The robot finds its neighbours by infrared light. This holder aims three photodiodes from a thin circuit board: one level and outward, one at 45°, one straight up. Half the holders hang upside down under a second board, so that their level diode stays level and the other two look down.

Each photodiode's body is 4.5 mm wide, 6 mm long and 3.2 mm thick. Its lens stands 5 mm above the back, centred 2.5 mm from the top edge. Two legs, 2.54 mm apart, leave the opposite edge, 1.1 mm above the back, and must reach the board under the holder.

The board is 0.6 mm thick with two 2.2 mm holes on a radial line. Taking the inner hole as zero, the outer hole is at 18.8 mm, and the board runs from −6 to +33 mm. A 2 mm thread-forming screw, 6 mm long, comes up through the outer hole.

There is no load beyond landings and handling. The holder must be light and must not shade the lenses. Quantity: 160 a year.

Three seats at three angles, each with a passage down to the board, would take several milling set-ups. Nylon powder printing makes them in one piece, and 160 a year don't repay a mould. PA12 blackened with carbon also keeps stray infrared off the diodes' backs; a black dye may let it through.

The block is 28 mm long, 8 mm wide and 13 mm high. Its front part is only 7.5 mm high, and a 45° slope joins the two levels. The level diode sits in the front face, the slanted one in the slope and the upright one in the top, so none looks through another.

Each pocket has 0.15 mm of play a side and leaves 1.6 mm side walls. The upright one's end wall is 0.85 mm, and its shaft just breaks into the slanted pocket, which does no harm. All pockets are open upward, so the diodes drop in with their legs bent down. A drop of glue holds each, since half the holders hang upside down. Three shafts, 2 × 3.6 mm, lead the legs to the board. With only its two 2.2 mm holes, the board would stop the legs under the block, where no iron reaches them. Its designer is therefore asked for six plated 0.8 mm holes, 1.27 mm to each side of the radial line at 6.7, 14.2 and 23.9 mm, two under each shaft. The legs enter them as the block is set down, and are soldered on the board's far side once the screw is tight.

A 1.9 mm peg enters the inner hole and stops the block turning. The screw cuts into a 1.6 mm pilot, 6.2 mm deep.

The part in CadQuery (millimetres):

```python
"""Receiver holder. Aims three photodiodes level, at 45 degrees and upright. Each drops in from above, its legs formed to point straight down their shaft. x = 0 is the block's middle, 12 mm outward of the board's inner hole; z = 0 is the board's face."""

from math import cos, radians, sin
import cadquery as cq

PRINT_PLAY = 0.15  # on each side of what a printed piece takes in
TAP_PILOT, TAP_CLEAR = 1.6, 2.2  # holes for 2 mm thread-forming screws
RECEIVER_L = 28
RECEIVER_W = 8
RECEIVER_H = 13
RECEIVER_LOW = 7.5
RECEIVER_STEP = 3.5
RECEIVER_SCREW, RECEIVER_PEG, RECEIVER_SHAFTS = 6.8, -12, (11.9, 2.2, -5.3)
DIODE_W, DIODE_L, DIODE_T, DIODE_H, DIODE_TOP = 4.5, 6, 3.2, 5, 2.5  # BPV22NF, side view: body, height over the lens, and lens to top edge
DIODE_LEAD, DIODE_STUB, UPRIGHT_DIODE = 1.1, 1.4, -10.5


def polar(radius, angle, centre=(0, 0)):
    return centre[0] + radius * cos(radians(angle)), centre[1] + radius * sin(radians(angle))


def box_between(x, y, z):
    """A block between two values on each axis."""
    return (
        cq.Workplane("XY")
        .box(abs(x[1] - x[0]), abs(y[1] - y[0]), abs(z[1] - z[0]), centered=False)
        .translate((min(x), min(y), min(z)))
    )


def locating_peg():
    """Stands on z = 0 and fits a screw's clearance hole."""
    r = TAP_CLEAR / 2 - PRINT_PLAY
    return (
        cq.Workplane("XZ")
        .polyline([(0, 0), (r, 0), (r, 1.5), (r - 0.4, 2), (0, 2)])
        .close()
        .revolve(360, (0, 0), (0, 1))
    )


RECEIVER_SLOPE = RECEIVER_H - RECEIVER_LOW
DIODE_SEATS = [
    cq.Location((x, 0, z), (0, 1, 0), 90 - a) * cq.Location((0, 0, -DIODE_T))
    for x, z, a in (
        (RECEIVER_L / 2, RECEIVER_LOW - DIODE_TOP, 0),
        (*polar(DIODE_TOP, -45, (RECEIVER_STEP - RECEIVER_SLOPE, RECEIVER_H)), 45),
        (UPRIGHT_DIODE, RECEIVER_H, 90),
    )
]

half, peg, wide = RECEIVER_L / 2, locating_peg(), DIODE_W / 2 + PRINT_PLAY
pocket = box_between((-DIODE_TOP - PRINT_PLAY, DIODE_L - DIODE_TOP + PRINT_PLAY), (-wide, wide), (0, DIODE_H))
legs = box_between((0, DIODE_L - DIODE_TOP + DIODE_STUB + 0.4), (-1.8, 1.8), (DIODE_LEAD - 0.6, DIODE_H))
heel_x, _, heel_z = (DIODE_SEATS[1] * cq.Location((-DIODE_TOP - PRINT_PLAY, 0, 0))).toTuple()[0]

holder = (
    cq.Workplane("XZ")
    .polyline([
        (-half, 0),
        (half, 0),
        (half, RECEIVER_LOW),
        (RECEIVER_STEP, RECEIVER_LOW),
        (RECEIVER_STEP - RECEIVER_SLOPE, RECEIVER_H),
        (-half, RECEIVER_H),
    ])
    .close()
    .extrude(RECEIVER_W / 2, both=True)
    .union(peg.rotate((0, 0, 0), (1, 0, 0), 180).translate((RECEIVER_PEG, 0, 0)))
)
for seat in DIODE_SEATS:
    holder = holder.cut(pocket.val().moved(seat)).cut(legs.val().moved(seat))
holder = holder.cut(box_between((heel_x, 0), (-wide, wide), (heel_z, RECEIVER_H)))
for x in RECEIVER_SHAFTS:  # each needs two plated holes in the board under it, for soldering the legs
    holder = holder.cut(box_between((x - 1, x + 1), (-1.8, 1.8), (0, RECEIVER_H)))
holder = holder.cut(cq.Workplane("XY").center(RECEIVER_SCREW, 0).circle(TAP_PILOT / 2).extrude(6.2))

result = holder
```
